- Ends the swing of a robot's elbow: it sits on the reducer's steel case and runs in a closed track in the arm.
- Datum: the case's outer face and the joint's axis; angles from the dog's middle, all on Ø133.
- Screws: two of the case's own M6, at ±15°, pass through the dog. The next heads, 6 mm high, are at ±45°.
- Dowels: hardened, Ø6, standing 8 mm proud at ±24.5°.
- Bumpers: one on each end, 24 mm long, on M4 studs 4 mm long; Ø12.7 sleeves. Their middles lie at ±41.4°, 15.35 mm above the face, along the tangent.
- Track: 17 mm wide, floor 23 mm above the face.
- Load: 16 kN on one bumper in a crash.
- 300 pieces yearly.

In a crash one dowel may take the whole blow before the other touches. It then presses on the dog with 16 kN / (6 × 8) = 333 MPa. That is above the 310 MPa at which 6061 aluminium breaks, but far below the 580 MPa of C45, so the dog is milled from C45 bar and blackened.

It is an arc 14 mm wide and 22 mm high, which leaves 1.5 mm to each wall of the track and 1 mm to its floor. The ends are flat and square to the bumpers, so the sleeves are pressed straight. At that height the sleeves pass 3 mm over the neighbouring screw heads.

The dowel holes are 0.1 mm over size. They take the force but needn't place the dog closely, and it still drops on by hand. They are 8.5 mm deep, well below the M4 threads in the ends. The M6 heads sink 7 mm into the top, clear of the track.

CAD program (OpenSCAD, mm):

```openscad
// J3 stop dog.

$fn = 96;
eps = 0.01;

LEAD = 0.5;  // lead-in of bores and spigots
BUFFER_L = 24;
BUFFER_STUD = [4, 4];  // thread, grip
STUD_PITCH = 0.7;
CRUSH3_D = 12.7;

// the reducer's case
pcd = 133;
screw = 6;
clearance = 6.6;
cap_head = 10;  // ISO 4762

// a stop dog's height under the screws; degrees from its middle to its screws, ends and dowels
DOG_FOOT = 15;
DOG_SCREW = 15;
DOG_HALF = 31;
DOG_DOWEL = 24.5;
DOG_PLAY = 0.1;  // round its dowels, which take the blow and need not place it closely

width = 14;
sleeve = CRUSH3_D;
dowel = [6, 16];  // diameter, length
corner = 1;

// The sleeves pass over the heads of the case's screws.
buffer_z = screw + 3 + sleeve / 2;
height = ceil(buffer_z + sleeve / 2);

// Degrees from its middle to the middle of each buffer, which lies along the tangent there.
reach = DOG_HALF + asin(BUFFER_L / pcd);

function arc(r, from, to, steps = 90) =
    [for (i = [0:steps]) let (a = from + (to - from) * i / steps) r * [cos(a), sin(a)]];

// A piece of a ring between two angles. Its ends are parallel to those radii, and lie so far beyond them.
module sector(r, width, first, last, beyond, corner) {
    inner = r - width / 2;
    outer = r + width / 2;
    more_in = asin(beyond / inner);
    more_out = asin(beyond / outer);
    offset(r = corner) offset(delta = -corner)
        polygon(concat(
            arc(outer, first - more_out, last + more_out),
            arc(inner, last + more_in, first - more_in)
        ));
}

module at_spots(angle) {
    for (k = [-1, 1])
        rotate(90 + k * angle) translate([pcd / 2, 0, 0]) children();
}

module screw_hole() {
    translate([0, 0, -eps]) cylinder(d = clearance, h = height + 2 * eps);
    translate([0, 0, DOG_FOOT]) cylinder(d = cap_head + 0.5, h = height - DOG_FOOT + eps);
}

module dowel_hole() {
    translate([0, 0, -eps]) cylinder(d = dowel[0] + DOG_PLAY, h = dowel[1] / 2 + LEAD + eps);
}

// A blind thread, under which the drill runs on.
module tapped_hole(m, pitch, grip) {
    depth = ceil(grip + 1.5 * pitch);
    translate([0, 0, -eps]) {
        cylinder(d = m, h = depth + eps);
        cylinder(d = m - pitch, h = depth + 2 * pitch + eps);
    }
}

module pad_holes() {
    for (k = [-1, 1])
        rotate(90 + k * reach)
            translate([pcd / 2, -k * BUFFER_L / 2, buffer_z])
                rotate([k * 90, 0, 0])
                    tapped_hole(BUFFER_STUD[0], STUD_PITCH, BUFFER_STUD[1]);
}

// A hard stop: a steel arc on two dowels and under two screws of the reducer's case,
// with a buffer on each end. It runs in a track in the lower arm.
module dog() {
    difference() {
        linear_extrude(height)
            sector(pcd / 2, width, 90 - reach, 90 + reach, -BUFFER_L / 2, corner);
        at_spots(DOG_SCREW) screw_hole();
        at_spots(DOG_DOWEL) dowel_hole();
        pad_holes();
    }
}

dog();
```
